The rod joins the piston of an ejector cylinder to the plate that carries the ejector pins. Sizes are from the piston's front face.
- Piston: 45 mm long, with a 48 mm seat for the first 17 mm and an M42 x 3 thread behind it.
- The cylinder's head is 50 mm thick and seals and wipes a 63 mm rod. With the piston back, the head's outer face is at 170 mm.
- There the plate, 40 mm thick, lies against the head. It has a 63.5 mm recess 3 mm deep, then an M48 x 3 thread. A 24 mm lock nut follows.
- Stroke: 120 mm.
- Pushes with 158 kN and pulls back with 115 kN.
- It must be possible to hold the rod for tightening. 60 a year.

The seal decides most of this rod. Over the stroke, all of the shank that comes outside passes through the wiper, and most of it through the seal, so it can have no spanner flats. Instead, two 10 mm holes in the nose take a pin spanner.

The shank is 173 mm long: 50 mm of head, 120 mm of stroke and 3 mm that enters the plate's recess. Those last 3 mm keep the wiper's lip on ground chrome when the piston is back.

I turn it from 42CrMo4, then grind and hard chrome the shank. Pushing, the shoulders carry the load. Pulling, the threads do, and the weakest section is the 37.5 mm undercut at the piston's thread: 115 kN / 1,104 mm² = 104 MPa. The nose thread is 64 mm long, enough for the plate and the lock nut with 3 mm to spare.

The model, in FreeCAD:

```python
"""Ejector rod."""

import FreeCAD as App
import Part
from FreeCAD import Vector


def grid(us, vs):
    return [(u, v) for u in us for v in vs]


PLAY = 0.08  # running fits, off the shaft
PISTON_SEAT = 16
ROD_THREAD = (48, 3)
GUIDE_THREAD = (42, 3)
ROD_NUT = (ROD_THREAD[0], 75, 24)
CLAMP_SEAT = 48
EJECT_STROKE = 120
EJECT_ROD = 63
EJECT_PISTON = 45
EJECT_PLATE_T = 40
EJECT_HEAD_T = 50
EJECT_ROD_L = EJECT_HEAD_T + EJECT_STROKE
EJECT_ROD_SUNK = 3  # its shoulder lies in the plate, so that the wiper's lip stays on the ground shank
EJECTOR_ROD = (
    EJECT_ROD - PLAY,
    EJECT_ROD_L + EJECT_ROD_SUNK,
    (GUIDE_THREAD, EJECT_PISTON - PISTON_SEAT - 2),
    (ROD_THREAD, EJECT_PLATE_T - EJECT_ROD_SUNK + ROD_NUT[2] + 3),
    CLAMP_SEAT,
)
EJECTOR_ROD_PINS = (10, 14, grid((-14, 14), (0,)))  # a pin spanner holds the rod by its nose, as any flats within reach on its shank would run through the wiper


def boss(d, a, b, u=0, v=0):
    return Part.makeCylinder(d / 2, b - a, Vector(u, v, a))


def shaft(start, d, end, edge=1):
    """A diameter from start up to end, with both ends chamfered."""
    body = boss(d, start, end)
    rims = [e for e in body.Edges if isinstance(e.Curve, Part.Circle)]
    return body.makeChamfer(edge, rims)


def groove(inner, outer, a, b):
    a, b = sorted((a, b))
    return boss(outer, a, b).cut(boss(inner, a, b))


def relief(d, pitch, shoulder, way):
    """DIN 76 undercut of a thread that lies that way from its shoulder."""
    return groove(d - 1.5 * pitch, d + 1, shoulder, shoulder + way * 2 * pitch)


def threaded_end(thread, reach, shoulder, way):
    a, b = sorted((shoulder - 5 * way, shoulder + reach * way))
    return shaft(a, thread[0], b, edge=2).cut(relief(*thread, shoulder, way))


def make_piston_rod(d, length, tail, nose, seat):
    """A rod between shoulders at 0 and length. Below lie the piston's seat and thread."""
    rod = shaft(0, d, length, edge=1.5)
    return rod.multiFuse([
        shaft(-PISTON_SEAT, seat - PLAY, 5, edge=1.5),
        threaded_end(*tail, -PISTON_SEAT, -1),
        threaded_end(*nose, length, 1),
    ]).removeSplitter()


plain = make_piston_rod(*EJECTOR_ROD)
d, depth, places = EJECTOR_ROD_PINS
nose = EJECTOR_ROD[1] + EJECTOR_ROD[3][1]

result = plain.cut([boss(d, nose - depth, nose, u, v) for u, v in places])
Part.show(result)
```
